A suction hose of 60 mm bore has to be joined to the flat top of an aluminium vacuum beam. Datum: the beam's top, on the opening's axis; x across, y along.

- The opening is 52 mm, with a seat 58 mm wide and 3 mm deep. A loose screen 0.5 mm thick lies on the seat's floor and must be kept in.
- Four M4 threads at x ±31, y ±25.
- A closed-cell foam seal, 1.5 mm thick, wants to be squeezed by about a third, whatever the screws' force.
- Slots in the beam's top begin 44 mm either side of the axis and must stay free.
- Height above the beam: at most 55 mm.
- The hose is clamped on and pulls 200 N along y at the free end. Vacuum 30 kPa, 300 l/min.
- Indoors, 5 to 40 °C; 600 a year.

Spigot and flange in one ABS moulding need only a two-plate mould, parted at the flange's underside. The wall is 3 mm, and 0.5° of draft takes the spigot from 60.4 mm at the root to 59.6 mm at the end, with 42 mm for the hose.

Four feet, 1 mm high, stand on the beam under the screws. They set the foam's squeeze and keep the clamping force off it. A pilot of 57.6 mm centres the port and stops 0.3 mm above the screen.

The hose's pull, 46 mm up, gives 200 x 46/50 = 184 N on two screws. The 3 mm flange, 80 x 76 mm, then bends at about 92 x 8.3/(24 x 3²/6) = 21 MPa, roughly half of what ABS bears. A 1.5 mm fillet eases the spigot's root. Creep under the screw heads is to be tested.

The model, in OpenSCAD:

```openscad
// Hose port. The flange's underside lies on z = 0.

$fn = 192;

eps = 0.01;
ARC_STEPS = 16;

EDGE_R = 0.5;
M4_CLEAR = 4.5;
PORT_D = 60;
PORT_H = 46;
PORT_WALL = 3;
PORT_DRAFT = 0.5;
PORT_FILLET = 1;
PORT_ROOT_R = 1.5;
FLANGE = [80, 76];
FLANGE_T = 3;
FLANGE_R = 3;
PORT_SCREWS = [for (sx = [-1, 1], sy = [-1, 1]) [sx * 31, sy * 25]];
FOOT_D = 8.5;
FOOT_H = 1;
FOOT_R = 0.75;
PILOT_D = 58;
PILOT_DEEP = 3;
PILOT_PLAY = 0.4;
PILOT_LEAD = 0.5;
SCREEN_T = 0.5;
SCREEN_PLAY = 0.3;
DRAFT = 0.15;  // by which a foot's radius narrows towards the beam

function unit(v) = v / norm(v);

// Points of an arc that rounds corner p between the directions a and b.
function arc(p, a, b, radius) =
    let (
        turn = 180 - acos(a * b),
        reach = radius * tan(turn / 2),
        centre = p + (a + b) * radius / sin(turn),
        from = p + a * reach - centre,
        to = p + b * reach - centre
    )
    [for (i = [0 : ARC_STEPS])
        let (s = turn * i / ARC_STEPS)
        centre + (from * sin(turn - s) + to * sin(s)) / sin(turn)];

// A face from corners [u, v] or [u, v, radius].
module outline(corners) {
    n = len(corners);
    points = [for (c = corners) [c[0], c[1]]];
    polygon([for (i = [0 : n - 1])
        let (
            p = points[i],
            a = unit(points[(i + n - 1) % n] - p),
            b = unit(points[(i + 1) % n] - p)
        )
        each len(corners[i]) > 2 ? arc(p, a, b, corners[i][2]) : [p]]);
}

PORT_TOP = PORT_H - FOOT_H;
PORT_PILOT = FOOT_H + PILOT_DEEP - SCREEN_T - SCREEN_PLAY;

// Radius of the port's bore at a height above its flange's underside.
function port_bore(z) =
    PORT_D / 2 - PORT_WALL + (PORT_TOP / 2 - z) * tan(PORT_DRAFT);

pilot = (PILOT_D - PILOT_PLAY) / 2;
collar = port_bore(0) + PORT_WALL + 2 * PORT_ROOT_R;  // reaches past the root fillet

module flange() {
    difference() {
        hull()
            for (sx = [-1, 1], sy = [-1, 1])
                translate([sx * (FLANGE[0] / 2 - FLANGE_R), sy * (FLANGE[1] / 2 - FLANGE_R), 0])
                    rotate_extrude()
                        outline([
                            [0, 0],
                            [FLANGE_R, 0],
                            [FLANGE_R - FLANGE_T * tan(2 * PORT_DRAFT), FLANGE_T, PORT_FILLET],
                            [0, FLANGE_T]
                        ]);
        translate([0, 0, -eps])
            cylinder(r = port_bore(0) + PORT_WALL / 2, h = FLANGE_T + 2 * eps);
    }
}

module tube() {
    rotate_extrude()
        outline([
            [port_bore(-PORT_PILOT), -PORT_PILOT],
            [pilot - PILOT_LEAD, -PORT_PILOT],
            [pilot - PORT_PILOT * tan(2 * PORT_DRAFT), PILOT_LEAD - PORT_PILOT],
            [pilot, 0, PORT_FILLET],
            [collar, 0],
            [collar, FLANGE_T],
            [port_bore(FLANGE_T) + PORT_WALL, FLANGE_T, PORT_ROOT_R],
            [port_bore(PORT_TOP) + PORT_WALL, PORT_TOP, PORT_FILLET],
            [port_bore(PORT_TOP), PORT_TOP, EDGE_R]
        ]);
}

module foot() {
    rotate_extrude()
        outline([
            [0, -FOOT_H],
            [FOOT_D / 2 - DRAFT, -FOOT_H],
            [FOOT_D / 2, 0, FOOT_R],
            [FOOT_D / 2 + 2 * FOOT_R, 0],
            [FOOT_D / 2 + 2 * FOOT_R, FLANGE_T / 2],
            [0, FLANGE_T / 2]
        ]);
}

difference() {
    union() {
        flange();
        tube();
        for (p = PORT_SCREWS)
            translate(p) foot();
    }
    for (p = PORT_SCREWS)
        translate([p[0], p[1], -FOOT_H - eps])
            cylinder(d = M4_CLEAR, h = FOOT_H + FLANGE_T + 2 * eps);
}
```
